I need the piece that turns a stepper's rotation into the wobble of two gear discs, six to an arm and 600 a year. Zero is the face of a 6 mm motor plate.

The motor shaft is Ø5 and ends at 18, or up to 1 mm higher. Its last 15 mm have a flat 2 mm from the centre. The motor's own collar ends at −4. Up to about 4, the passage round the shaft is Ø9.6.

Two bearings, 10 × 15 × 4, start at 8.15 and 12.75 and run 0.7 mm off centre, on opposite sides. A third, 8 × 16 × 5, starts at 17.2, runs true and steadies the end. The disc bearings go on from either end.

Torque reaches 0.65 N m at stall, and speed 500 rpm. The piece must come off again for service. Schools should be able to make a spare without a lathe.

No lathe means a print: PLA, upright and solid, so that both throws come out round. The two Ø10.06 throws grip their bearings lightly. A Ø12 collar, 0.6 thick, keeps the bearings apart, and the neck (Ø8.4) and end journal (Ø8.03) are thin enough for a disc bearing to pass.

A printed flat would wear under stall torque, so the bore is 0.1 over the shaft and filled with epoxy. To give the glue length, the neck reaches down to −3.2, just short of the motor's collar. That makes 21 mm of bond, and 0.65 N m / (2.5 mm × π × 5 × 21 mm²) is about 0.8 MPa. The D shape only backs it up.

The bore ends at 19, so a long shaft still fits. From there a Ø2.5 hole runs out at the top and lets air escape. For service, the shaft is warmed and an M3 screw driven into that hole jacks the piece off. Apart from the lead-ins, the thinnest wall is 1.5 mm, at the journal.

The part in build123d (millimetres):

```python
"""Eccentric shaft. A neck, two throws with a collar between them, and a journal. The D bore is bonded to the motor shaft with epoxy, which fills its play and carries the stall torque,
so that the flat only backs it up. To take the joint apart, the shaft is warmed and an M3 screw in the centre hole jacks the eccentric off."""

from build123d import *

LEAD_IN = 0.4
PRESS = 0.06  # interference of plain printed seats, on the diameter, or half of it where walls are thin; set by a test print, and what sits in them lies between shoulders
SLIP = 0.3
SHAFT_D, SHAFT_L, SHAFT_FLAT, SHAFT_FLAT_L = 5, 24, 2, 15
PLATE_T = 6
THROW = 0.7
DISC_T, DISC_GAP, COLLAR_T, COLLAR_D = 4, 0.35, 0.6, 12
LOWER_BEARING = (45, 58, 7)
DISC_BEARING = (10, 15, 4)  # 6700
END_BEARING = (8, 16, 5)  # 688; its journal is 8 so that a disc bearing passes over it
FOOT_T = 0.8
NECK_D, NECK_Z, TIP_ROOM, BOND_LINE, VENT_D = 8.4, -3.2, 1, 0.05, 2.5  # the eccentric covers the motor shaft from its pilot up, and leaves room for a long one
TEETH_Z = FOOT_T + LOWER_BEARING[2]
DISC_Z = (TEETH_Z + DISC_GAP, TEETH_Z + DISC_GAP + DISC_T + COLLAR_T)
COVER_Z = DISC_Z[1] + DISC_T + DISC_GAP
END_Z = COVER_Z + 0.1
ON_FLOOR = (Align.CENTER, Align.CENTER, Align.MIN)
HANGING = (Align.CENTER, Align.CENTER, Align.MAX)


def turned(*outline):
    """A body of revolution about z, from (radius, height) corners."""
    with BuildPart() as body:
        with BuildSketch(Plane.XZ):
            Polygon(*outline, align=None)
        revolve(axis=Axis.Z)
    return body.part


cam, journal, end = (DISC_BEARING[0] + PRESS) / 2, (END_BEARING[0] + PRESS / 2) / 2, END_Z + END_BEARING[2]
foot, tip, flat = DISC_Z[0] - 2, SHAFT_L - PLATE_T + TIP_ROOM, SHAFT_L - PLATE_T - SHAFT_FLAT_L + SLIP
bore = SHAFT_D / 2 + BOND_LINE
with BuildPart() as shaft:
    add(turned((0, NECK_Z), (NECK_D / 2 - LEAD_IN, NECK_Z), (NECK_D / 2, NECK_Z + LEAD_IN), (NECK_D / 2, DISC_Z[0]), (0, DISC_Z[0])))
    with Locations((0, -THROW)):
        add(turned((0, foot), (cam - 2, foot), (cam, DISC_Z[0]), (cam, DISC_Z[0] + DISC_T), (0, DISC_Z[0] + DISC_T)))
    with Locations((0, 0, DISC_Z[1])):
        Cylinder(COLLAR_D / 2, COLLAR_T, align=HANGING)
    with Locations((0, THROW)):
        add(turned((0, DISC_Z[1]), (cam, DISC_Z[1]), (cam, END_Z - 0.25), (cam - 0.25, END_Z), (0, END_Z)))
    add(turned((0, END_Z), (journal, END_Z), (journal, end - LEAD_IN), (journal - LEAD_IN, end), (0, end)))
    with BuildSketch(Plane.XY.offset(flat)):
        Circle(bore)
        with Locations((0, SHAFT_FLAT + BOND_LINE)):
            Rectangle(SHAFT_D, SHAFT_D, align=(Align.CENTER, Align.MIN), mode=Mode.SUBTRACT)
    extrude(amount=tip - flat, mode=Mode.SUBTRACT)
    add(turned((0, NECK_Z), (bore + 0.3, NECK_Z), (bore, NECK_Z + 0.3), (bore, flat), (bore - 1, flat + 1), (0, flat + 1)), mode=Mode.SUBTRACT)
    Cylinder(VENT_D / 2, end, align=ON_FLOOR, mode=Mode.SUBTRACT)

result = shaft.part
```
